A 60 g toy quadcopter lands on four of these, one under each motor, and drops onto wooden floors from 1.5 m. Each goes by hand, from below, into a 5.4 mm hole in a pod floor 1.15 mm thick and 8.4 mm across, where it must also hold up the tip of a lens that lies in a slot of the same floor, equally thick and hollowed to the same 5.4 mm; above the floor there is a round space 6.2 mm across, free for only 0.7 mm before the motor's leads begin. The craft's belly hangs 0.85 mm below the pod floor's underside and has to stay off the ground, and the yearly need is 200,000.

It has to soften landings and hold itself in without a screw, so I mould it in soft TPE.

A groove 1.15 mm high round a 5.4 mm neck takes the pod's floor and the lens's tip together. Above the groove a bead of 6.1 mm overlaps the hole by 0.35 mm a side and rises 0.6 mm, inside the free 0.7. Below it a rim of 8 mm covers the joint and carries the lens.

A blind hole about 3 mm across runs 2.5 mm down from the top. It lets the bead fold inward as the foot is pushed through. Under it stays a sole 1.3 mm thick.

The underside is domed down to a small flat, 2.05 mm below the pod's floor, which leaves the belly 1.2 mm of ground clearance. The mould parts halfway up the rim, and the soft bead strips out of its half without a slide.

The model, in FreeCAD:

```python
"""Foot. Its groove takes the pod's floor and the lens's tip."""

import FreeCAD as App
import Part
from FreeCAD import Vector
import math

POD_FLOOR_Z = 2.05
POD_INSIDE_Z = 3.2
FOOT_HOLE_D = 5.4
FOOT_D, FOOT_RIM_H, FOOT_BEAD_D, FOOT_BEAD_H = 8, 0.6, 6.1, 0.6
FOOT_SOLE_R, FOOT_SOLE_T, FOOT_CORE_R = 1.3, 1.3, 1.5

neck, bead, top = FOOT_HOLE_D / 2, FOOT_BEAD_D / 2, POD_INSIDE_Z
sole = Vector(FOOT_SOLE_R, 0, 0)
rim = Vector(FOOT_D / 2, 0, POD_FLOOR_Z - FOOT_RIM_H)

# The underside bulges outwards with a radius of 6
chord = rim - sole
sagitta = 6 - math.sqrt(6**2 - (chord.Length / 2)**2)
middle = (sole + rim) * 0.5 + Vector(chord.z, 0, -chord.x) * (sagitta / chord.Length)
arc = Part.Arc(sole, middle, rim).toShape()

outline = Part.makePolygon([
    rim,
    Vector(FOOT_D / 2, 0, POD_FLOOR_Z),
    Vector(neck, 0, POD_FLOOR_Z),
    Vector(neck, 0, top),
    Vector(bead, 0, top),
    Vector(bead, 0, top + 0.2),
    Vector(neck - 0.3, 0, top + FOOT_BEAD_H),
    Vector(FOOT_CORE_R + 0.1, 0, top + FOOT_BEAD_H),
    Vector(FOOT_CORE_R, 0, FOOT_SOLE_T),
    Vector(0, 0, FOOT_SOLE_T),
    Vector(0, 0, 0),
    sole,
])
profile = Part.Face(Part.Wire([arc] + outline.Edges))
foot = profile.revolve(Vector(0, 0, 0), Vector(0, 0, 1), 360)

result = foot
Part.show(result)
```
